- Pivot on which a two-wheeled bogie rocks beside the hull of a tracked vehicle, 12 degrees each way.
- Distances run along the pin's axis from the vehicle's centre plane, in mm.
- Inner neighbour: a tube with a reamed 25 socket from 191.4 to 253.4, crossed at 235 by a horizontal M6 bolt.
- Outer neighbour: the bogie, with two greased bronze bushes of 25 bore, at 254.5 to 276 and 354 to 375.5.
- A 1 mm shim follows the outer bush and ends at 376.6. The bogie must be kept from sliding off there.
- The track's outer edge is at 400; nothing may pass it.
- Load: 1,300 N upward at 315, on a bump.
- Mud and water reach the outer end. The pin must come out for service without cutting.
- 80 a year.

Rocking under load in dirt calls for a hard surface on a strong core. I turn the pin from tempered 42CrMo4 bar, grind it to 24.93 mm and hard chrome it to 24.96, which leaves 0.04 mm in the 25 mm bores.

It runs from 195 to 382 mm. An 18 mm bore from the inner end, 170 mm deep, takes away half the section but only 27 % of the bending strength. The outer end stays closed against mud, and its solid metal carries the groove for a 25 mm circlip at 376.6.

The worst bending is at the socket's mouth: 1,300 N × 61.6 mm = 80 N m on 1,108 mm³, or 72 MPa.

The cross bolt's 6.1 mm hole is horizontal, on the neutral axis for the upward load. With that one bolt out, the pin draws out sideways.

CAD program (CadQuery, mm):

```python
"""Bogie pin. Hard chromed, closed at its outer end, and changed by taking out one bolt. Pin and tube bear 9 kN, 7 times the load on a bump."""

import math
import cadquery as cq


def tan(degrees):
    return math.tan(math.radians(degrees))


TRACK_X = 315
AXLE_HALF = 51
CHEEK_T = 4
CHEEK_OUT = AXLE_HALF + CHEEK_T
BOSS_HALF = CHEEK_OUT + 4
PIVOT_BUSH = (25, 28, 21.5, 35, 1.5)  # bore, outside, length, flange, its thickness
PIVOT_D, PIVOT_BORE, PIVOT_START, PIVOT_END, PIVOT_DRILL = 24.93, 18, 195, 382, 170  # 24.96 when plated
PIVOT_PLAY = 0.1
SHIM_T = 1
PIVOT_IN = TRACK_X - BOSS_HALF - PIVOT_BUSH[4] - SHIM_T - PIVOT_PLAY
PIVOT_OUT = 2 * TRACK_X - PIVOT_IN
PIVOT_BOLT_X = 235
PIVOT_BOLT_HOLE = 6.1
CLIP_GROOVE = 23.9
CLIP_SLOT = 1.3

floor = PIVOT_START + PIVOT_DRILL

pin = (
    cq.Workplane("XY", origin=(0, 0, PIVOT_START))
    .circle(PIVOT_D / 2)
    .extrude(PIVOT_END - PIVOT_START)
    .faces("<Z or >Z")
    .edges()
    .chamfer(1)
)

groove = (
    cq.Workplane("XY", origin=(0, 0, PIVOT_OUT))
    .circle(PIVOT_D)
    .circle(CLIP_GROOVE / 2)
    .extrude(CLIP_SLOT)
)

bore = (
    cq.Workplane("XZ")
    .polyline([
        (0, PIVOT_START),
        (PIVOT_BORE / 2, PIVOT_START),
        (PIVOT_BORE / 2, floor),
        (0, floor + PIVOT_BORE / 2 / tan(70)),
    ])
    .close()
    .revolve(360, (0, 0, 0), (0, 1, 0))
)

# a cut right through the pin
bolt_hole = (
    cq.Workplane("YZ")
    .center(0, PIVOT_BOLT_X)
    .circle(PIVOT_BOLT_HOLE / 2)
    .extrude(15, both=True)
)

result = pin.cut(groove).cut(bore).cut(bolt_hole)
```
